The cart has a sprung bumper at its spraying end, and this is the member that meets an obstacle first.

Measure from the cart's centre line. Two upright posts, 25 mm square, stand on the bar at 125 mm either side; they carry the guide rods. At each end a side arm of 25 x 25 x 2 stainless tube is welded on and sweeps back at 60 degrees from the bar. The bar's underside runs 75 mm above the floor.

If the safety stop fails, the drive can press the bumper against a fixed post with 920 N, on this bar or on an arm's tip, 290 mm out. Spray drips on it all day, and it gets knocked and scraped. One per cart, 25 carts a year.

Scrapes would soon open any paint, and spray would do the rest, so I choose bare 304, passivated after welding. The side arms are 25 x 25 x 2 tube, and the same section gives clean joints with them and a full seat for the posts.

The worst push is on an arm's tip, 165 mm outside the post: 152 Nm. With a section modulus of 1,187 mm³ that is 128 MPa.

A 60 degree sweep shared by two tubes makes a 30 degree mitre at each end. The centre-line length is 290 mm. At the back edge, where the mitre cuts in furthest, the top is still 138 mm long each side, so the posts, ending at 137.5 mm, just fit.

Once welded, the tube is shut, so a 6 mm vent lets hot air out. It is in the middle of the underside, where a horizontal push causes no bending stress and water drains away.

The model, in CadQuery:

```python
"""Bow bar: x runs along it from one end, so the cart's centre line is at x = 145; y points away from the cart; z = 0 is the tube's middle, 87.5 above the floor."""

from math import radians, tan
import cadquery as cq

MAST = 25
MAST_WALL = 2
MAST_R = 4
BOW_HALF = 145
BOW_SWEEP = 60


def sawn(size, wall, r, length, start=0, end=0):
    """Hollow section along x from 0, mitred about z."""
    outer = cq.Sketch().rect(size, size).vertices().fillet(r)
    inner = cq.Sketch().rect(size - 2 * wall, size - 2 * wall).vertices().fillet(r - wall)
    stock = length + 2 * size
    tube = (
        cq.Workplane("YZ", origin=(-size, 0, 0))
        .placeSketch(outer)
        .extrude(stock)
        .cut(cq.Workplane("YZ", origin=(-size, 0, 0)).placeSketch(inner).extrude(stock))
    )
    dx_start = size * tan(radians(start))
    dx_end = size * tan(radians(end))
    mitres = (
        cq.Workplane("XY")
        .polyline([
            (-dx_start, -size),
            (length - dx_end, -size),
            (length + dx_end, size),
            (dx_start, size),
        ])
        .close()
        .extrude(size, both=True)
    )
    return tube.intersect(mitres)


def vent(x, size, wall):
    """Lets the air out of a closed tube while it is welded."""
    return cq.Workplane("XY", origin=(x, 0, -size / 2)).circle(6 / 2).extrude(wall)


bow_bar = sawn(MAST, MAST_WALL, MAST_R, 2 * BOW_HALF, -BOW_SWEEP / 2, BOW_SWEEP / 2)

result = bow_bar.cut(vent(BOW_HALF, MAST, MAST_WALL))
```
